This is the fixed core of a small flooded thruster motor. Each drone has four, so 1,200 a year. Heights run up from the plastic seat that it stands on.

- Seat: three M3 screws come up through it at radius 10.5, at 60°, 180° and 300°, and reach 6.4 high. A 5.5 cable leaves downward at radius 12, 240°.
- Stator: bore 10.04, from 9.5 to 23.5, to be bonded on. Its windings hang down to 7.4 between radii 6.9 and 12.9.
- Two plain bushes, 7.03 outside and 4 long under an 11 mm flange, go in from both ends. Their flanges must seat at 0 and 26.
- The rotor turns round all this, down to 8. Its 4.96 shaft runs through both bushes and ends at -4.4.

Peak torque is 0.6 N m and thrust 45 N either way. Everything runs in sea water, which must also carry off the stator's heat.

Heat has to leave through this piece, so it is 6061-T6, turned in one piece with its three threads and cable hole drilled afterwards. It is anodised all over, bores and threads included, because stainless screws sit in it under sea water.

A disc 34 across and 6 thick takes the M3 threads over its full thickness and stays 1.4 below the windings. A 13 mm shoulder rises to 9.5, inside the windings, and sets the stator's height.

The post is 10 across and ends at 26. The bond round it carries 0.6 N m/5 mm = 120 N on 10π x 14 = 440 mm², or 0.3 MPa. One 7.0 bore runs right through, so both bushes press in on a common axis; 1.5 mm of wall remains.

The cable's hole is 6 across. The post's top edge is broken by 0.4 so that the stator slides on, and so are the disc's two rims. Both mouths of the cable's hole are broken by 0.4 too: sharp ones would chafe the cable, which has only 0.25 of room all round.

The part in OpenSCAD (millimetres):

```openscad
// Stator base.

$fn = 96;

BASE_D = 34;
BASE_T = 6;
POST_D = 10;
POST_TOP = 26;
STACK_Z = 9.5;
BUSH_D = 7;
MOTOR_SCREWS = [for (a = [60, 180, 300]) [10.5, a]];  // radius, angle
LEAD_AT = [12, 240];
LEAD_D = 5.5;
eps = 0.01;

BASE_OUTSIDE = [
    [POST_D / 2 - 0.4, POST_TOP],
    [POST_D / 2, POST_TOP - 0.4],
    [POST_D / 2, STACK_Z],
    [6.5, STACK_Z],
    [6.5, BASE_T],
    [BASE_D / 2 - 0.4, BASE_T],
    [BASE_D / 2, BASE_T - 0.4]
];
BASE_FOOT = [[BASE_D / 2, 0.4], [BASE_D / 2 - 0.4, 0]];
LEAD_R = LEAD_D / 2 + 0.25;
LEAD_HOLE = [
    [LEAD_R + 0.4, 0],
    [LEAD_R, 0.4],
    [LEAD_R, BASE_T - 0.4],
    [LEAD_R + 0.4, BASE_T]
];  // its mouths are broken, to spare the cable

module at_polar(at) {
    rotate([0, 0, at[1]]) translate([at[0], 0, 0]) children();
}

module through_hole(d, length) {
    translate([0, 0, -eps]) cylinder(d = d, h = length + 2 * eps);
}

module lead_hole() {
    rotate_extrude()
        polygon(concat(
            [[0, -eps], [LEAD_R + 0.4, -eps]],
            LEAD_HOLE,
            [[LEAD_R + 0.4, BASE_T + eps], [0, BASE_T + eps]]
        ));
}

module base() {
    difference() {
        rotate_extrude($fn = 192)
            polygon(concat([[0, POST_TOP]], BASE_OUTSIDE, BASE_FOOT, [[0, 0]]));
        through_hole(BUSH_D, POST_TOP);
        for (at = MOTOR_SCREWS)
            at_polar(at) through_hole(3, BASE_T);
        at_polar(LEAD_AT) lead_hole();
    }
}

base();
```
